Every wheel of a tracked robot turns on two 6204 bearings, pressed against both ends of a 32 mm wide shoulder in its hub. This part sits on the fixed 20 mm axle between their inner rings, which measure 28.6 mm over their shoulders, and passes on the clamping force of the axle's M16 nuts without loading the balls sideways. The hub's bore around it is 41 mm and turns. Lip seals close the hub, but some damp may get in over the years. A robot has eight wheels, so 800 are needed a year.

Length is what matters here: a spacer shorter than the hub's shoulder would let the nuts squeeze the two bearings against each other. With both at a plain 32 mm, a scatter of 0.05 mm either way would leave about half the spacers too short, by up to 0.1 mm. The spacer is therefore turned from bar, parted off and faced to between 32.00 and 32.03 mm, and the hub's designer is asked to hold the shoulder between 31.93 and 31.98 mm. A clamping force of 20 kN shortens the spacer by 0.016 mm, so even the shortest, at 31.984 mm, still outreaches the widest shoulder. Stainless 303 machines easily and stays bare, so no coating alters the length.

The bore is 20.2 mm, which slides over the axle. The outside is 26 mm: inside the inner ring's 28.6 mm shoulder, so it cannot touch the seals or the outer ring, and 7.5 mm clear of the turning hub all round. With 0.5 mm chamfers, each end face keeps 138 mm². The inner ring's own corner, at least 1 mm at its bore, leaves at most 111 mm² of that in contact. A clamping force of 20 kN would press it there with at least 181 MPa.

The part in FreeCAD (millimetres):

```python
"""Bearing spacer."""

import FreeCAD as App
import Part
from FreeCAD import Vector

SPACER_HALF = 16
SLEEVE_BORE = 20.2
SPACER_D = 26
SPACER = (SPACER_D, 2 * SPACER_HALF, 0.5)  # diameter, length (limits 32.00 to 32.03), chamfer


def bush(diameter, length, edge):
    part = Part.makeCylinder(diameter / 2, length)
    part = part.makeChamfer(edge, [e for e in part.Edges if isinstance(e.Curve, Part.Circle)])
    part = part.cut(Part.makeCylinder(SLEEVE_BORE / 2, length + 2, Vector(0, 0, -1)))
    bore_edges = [
        e for e in part.Edges
        if isinstance(e.Curve, Part.Circle) and abs(e.Curve.Radius - SLEEVE_BORE / 2) < 0.001
    ]
    return part.makeChamfer(0.5, bore_edges)


result = bush(*SPACER)
Part.show(result)
```
